To close a toy drone's battery pack for good, this cover goes on an ABS tray whose rim lies at z = 18, measured from the floor under the craft's centre with the nose towards -y. The tray is 20.4 mm wide from y = -19 back to the tail, with steps 0.4 high and 0.4 wide along the inside of its long rims; the cell's top is at z = 19.35 and may swell by 0.7, and a plug's neck ends level with the rim in the front wall, between collars 1.5 apart that rise to z = 18.9. In the craft the pack slides under a roof at z = 21.2 between walls 20.8 apart, and behind the fuselage's end at y = 28 its visible tail carries on the body's shape, 25.6 wide with a flat deck at z = 26.2; 50,000 are built a year.

Children must not reach the cell, so the lid is welded on ultrasonically, which calls for the tray's own material: ABS, injection moulded.

The front part is a shallow cover with 0.95 mm walls. Its outside tops out at z = 21.0, 0.2 mm under the roof, and its inside at 20.05, which leaves the cell exactly its 0.7 mm to swell. Rebates along the inside of the long rims drop over the tray's steps with 0.05 mm of play and locate the lid for welding.

A flat rim can't be relied on to weld: it lacks the ridge that melts first and makes the joint. So the lid's rim carries a pointed ridge 0.25 mm high and 0.3 mm wide at its root, all the way round except for 7.2 mm over the plug's neck, which is 6.4 mm wide. Along the rebates it stands on the 0.5 mm of rim outside them, and the 0.4 mm steps still reach 0.15 mm into the lid before the ridge melts. Spread over that rim, the melt is a film of 0.075 mm at most, so the lid keeps at least 0.125 mm under the roof.

The front wall is 1.3 mm thick. It closes over the plug's neck and fits between the collars, so the plug is trapped without a fastener.

Behind, the lid rises to a hollow cap that continues the fuselage, 0.2 mm clear of its end wall. The deck is flush at z = 26.2, and the rear is bevelled down to y = 35.3.

The part in CadQuery (millimetres):

```python
"""Battery lid."""

import math
import cadquery as cq

PARTING = 18  # seam between the upper and the lower mouldings
WALL = 1.0
DRAFT = 1.0
PLAY = 0.2  # between mouldings that slide or nest
PAST_HULL = 17  # half width at which ribs and profiles have passed through the fuselage's wall
HULL = [(-37.5, 8.1, 6.7, 22.0, 23.8, 11.4), (-35, 9.7, 8.1, 22.6, 25.2, 9.8), (-32, 11.4, 9.6, 23.0, 26.5, 8.0), (-27.5, 12.9, 10.8, 23.2, 27.7, 6.0),
        (-22, 13.4, 11.5, 23.1, 28.5, 4.7), (-14, 13.5, 12.0, 22.9, 29.1, 4.1), (0, 13.5, 12.4, 22.7, 29.3, 4.0), (14, 13.5, 11.7, 23.2, 28.9, 4.1),
        (22, 13.4, 10.9, 23.6, 28.3, 4.6), (28, 12.8, 10.0, 23.8, 27.3, 5.7), (31.5, 11.7, 9.0, 23.6, 26.9, 6.7), (33.7, 10.2, 7.7, 23.3, 26.5, 7.7),
        (35.2, 8.0, 5.9, 23.0, 26.0, 8.7), (36.2, 5.8, 4.2, 22.8, 25.5, 9.5)]
SHOULDER_ANGLE, FLANK_ANGLE = 30, 62  # below and above the crease at the canopy's foot
HULL_DRAFT = 2.5
SEAM = 28
TAIL = 35.3
TAIL_DECK = 26.2  # flat top of the thumb scoop and of the battery's cap
TAIL_BEVEL = [(34.9, 22.2, 2.5), (33.5, 25.0, 2), (32.2, TAIL_DECK, 1.6)]  # y, z, radius
CELL = (18, 44, 8)
CELL_FRONT = -14
CELL_SWELL = 0.7
TAPE = (12, 30, 0.2)
CASE_HALF, CASE_FRONT, CASE_BOTTOM, CASE_WALL = 10.2, -19, 10.2, 0.95
CELL_Z = CASE_BOTTOM + CASE_WALL + TAPE[2]
CASE_TOP = CELL_Z + CELL[2] + CELL_SWELL + CASE_WALL
CASE_EDGE_R, CASE_NOSE_R = 2.0, 2.5
END_WALL = 1.3  # the walls that carry plug and socket, and the one that joins cap and case, are thicker
TONGUE_W, TONGUE_H = 0.4, 0.4  # step that locates the lid on the tray for welding
RIDGE_W, RIDGE_H, RIDGE_GAP = 0.3, 0.25, 7.2  # ridge that melts into the tray's rim and makes the weld; the gap is over the plug's neck
RIDGE_LINE = [(8.15, -18.35), (9.95, -16.55), (9.95, 28.85), (12.1, 28.85), (11.2, 31.5), (9.6, 33.7), (7.85, 34.8)]  # x, y of its crest along one half of the rim


def slope(degrees):
    return math.tan(math.radians(degrees))


def outline(workplane, corners, inset=0.0):
    """A closed wire through anticlockwise corners (x, y, radius), with all its edges moved in by inset."""
    points, bends = [cq.Vector(x, y) for x, y, _ in corners], []
    for k, (here, (_, _, radius)) in enumerate(zip(points, corners)):
        a, b = (here - points[k - 1]).normalized(), (points[(k + 1) % len(points)] - here).normalized()
        turn = math.atan2(a.cross(b).z, a.dot(b))
        corner = here + cq.Vector(-a.y - b.y, a.x + b.x) * (inset / (1 + a.dot(b)))
        run = (radius - inset * math.copysign(1, turn)) * abs(math.tan(turn / 2)) if radius else 0
        bends.append((corner - a * run, corner + b * run, run))
    path = workplane.moveTo(bends[0][1].x, bends[0][1].y)
    for start, end, run in bends[1:] + bends[:1]:
        path = path.lineTo(start.x, start.y)
        if run:
            path = path.tangentArcPoint(end, relative=False)
    return path.close()


def faired(rows, count):
    """count rows at even steps, on curves that pass through the given rows and never overshoot them."""
    steps = [math.hypot(b[0] - a[0], max(abs(v - u) for u, v in zip(a[1:], b[1:]))) for a, b in zip(rows, rows[1:])]
    rates = [[(v - u) / step for u, v in zip(a, b)] for a, b, step in zip(rows, rows[1:], steps)]
    slopes = [rates[0], *([2 * p * q / (p + q) if p * q > 0 else 0 for p, q in zip(a, b)] for a, b in zip(rates, rates[1:])), rates[-1]]
    run, out = [sum(steps[:k]) for k in range(len(steps) + 1)], []
    for i in range(count):
        s = run[-1] * i / (count - 1)
        k = min(sum(r <= s for r in run), len(steps)) - 1
        t, h = (s - run[k]) / steps[k], steps[k]
        out.append([(1 + 2 * t) * (1 - t) ** 2 * a + t * (1 - t) ** 2 * h * p + t * t * (3 - 2 * t) * b + t * t * (t - 1) * h * q
                    for a, b, p, q in zip(rows[k], rows[k + 1], slopes[k], slopes[k + 1])])
    return out


def thinned(rows, wall, ways):
    """Rows of the surface that lies a wall further in; ways tells for each size whether it then shrinks or grows."""
    out = []
    for k, row in enumerate(rows):
        a, b = rows[max(k - 1, 0)], rows[min(k + 1, len(rows) - 1)]
        out.append([row[0], *(row[i] + way * wall * math.hypot(1, (b[i] - a[i]) / (b[0] - a[0])) for i, way in enumerate(ways, 1))])
    return out


def canopy_section(y, half, foot, foot_z, crown, _):
    """The fuselage above the seam: two shoulders, and the canopy's arch between them."""
    edge, rise = half - (foot_z - PARTING) * slope(HULL_DRAFT), crown - foot_z
    shoulder = [(half, PARTING), (edge, foot_z - (edge - foot) * slope(SHOULDER_ANGLE)), (foot, foot_z)]
    flank = foot - rise / slope(FLANK_ANGLE)
    arch = [(foot, foot_z), (flank, crown), (0.6 * flank, crown + 0.1 * rise)]
    other_side = lambda points: [(-x, z) for x, z in points[::-1]]
    return (
        cq.Workplane("XZ", origin=(0, y, 0))
        .bezier(shoulder)
        .bezier(arch + other_side(arch))
        .bezier(other_side(shoulder))
        .close()
        .val()
    )


def hull(wall=0.0):
    """The upper half of the fuselage from visor to battery cap, or the room a wall further in."""
    rows = faired(thinned(HULL, wall, (-1, -0.8, -0.7, -1, 1)), 30)
    return cq.Workplane(obj=cq.Solid.makeLoft([canopy_section(*row) for row in rows]))


def across(corners, inset=0.0):
    """A side profile (y, z, radius), drawn through the whole width of the fuselage."""
    return outline(cq.Workplane("YZ", origin=(-PAST_HULL, 0, 0)), corners, inset).extrude(2 * PAST_HULL)


def cap_profile(wall):
    """The battery's cap from the side."""
    front = SEAM + PLAY + wall * (END_WALL / WALL - 1)
    return across([(front + PARTING * slope(DRAFT), 0, 0), (TAIL - PARTING * slope(4), 0, 0), (TAIL, PARTING, 0), *TAIL_BEVEL,
                   (front + (TAIL_DECK - PARTING) * slope(DRAFT), TAIL_DECK, 0), (front, PARTING, 0)], wall)


def rectangle(x0, x1, y0, y1, radius=0.0):
    return [(x0, y0, radius), (x1, y0, radius), (x1, y1, radius), (x0, y1, radius)]


def loft_outlines(corners, levels):
    """A straight-sided solid through one outline at several levels (z, inset)."""
    wires = [outline(cq.Workplane("XY", origin=(0, 0, z)), corners, inset).val() for z, inset in levels]
    return cq.Workplane(obj=cq.Solid.makeLoft(wires, True))


def block(corners, z_from, z_to, degrees, inset=0.0):
    """A drafted block on an outline: it grows by the angle on its way from the first height to the second."""
    grown = abs(z_to - z_from) * slope(degrees)
    return loft_outlines(corners, [(z_from, inset), (z_to, inset - grown)])


def battery_half(wall=0.0):
    """Case and cap above the seam as a solid, or the room a wall further in."""
    thin = wall * CASE_WALL / WALL
    corners = rectangle(-CASE_HALF, CASE_HALF, CASE_FRONT + wall * END_WALL / WALL - thin, SEAM + 2 * END_WALL + wall)
    corners[:2] = [(x, y, CASE_NOSE_R) for x, y, _ in corners[:2]]
    case = (
        block(corners, PARTING, CASE_TOP - thin, -DRAFT, thin)
        .faces(">Z")
        .edges("not >Y")
        .fillet(CASE_EDGE_R - thin)
    )
    return hull(wall).intersect(cap_profile(wall)).union(case)


def tongues(play=0.0):
    """The steps along the inside of the case's two long rims."""
    inner, front, rear = CASE_HALF - CASE_WALL - 4 * play, CELL_FRONT - play, SEAM - WALL + play
    outer = CASE_HALF - CASE_WALL + TONGUE_W + play
    tongue = block(rectangle(inner, outer, front, rear), PARTING, PARTING + TONGUE_H + play / 2, -DRAFT)
    return tongue.union(tongue.mirror("YZ"))


def weld_ridge():
    """The pointed ridge under the lid's rim: a block that narrows downwards, less one that widens and meets it at the crest."""
    line = [(x, y, 0) for x, y in RIDGE_LINE] + [(-x, y, 0) for x, y in RIDGE_LINE[::-1]]
    crest, lean = PARTING - RIDGE_H, RIDGE_W / 2 / RIDGE_H
    flank = lambda way, past: loft_outlines(line, [(z, way * lean * (z - crest)) for z in (crest - past, PARTING + past)])
    gap = cq.Workplane("XY", origin=(0, CASE_FRONT + END_WALL / 2, PARTING)).box(RIDGE_GAP, END_WALL, 2)
    return (
        flank(-1, 0.1)  # rooted 0.1 deep in the rim
        .cut(flank(1, 0.2))
        .cut(gap)
    )


def make_battery_lid():
    return (
        battery_half()
        .cut(battery_half(WALL))
        .cut(tongues(0.05))
        .union(weld_ridge())
    )


result = make_battery_lid()
```
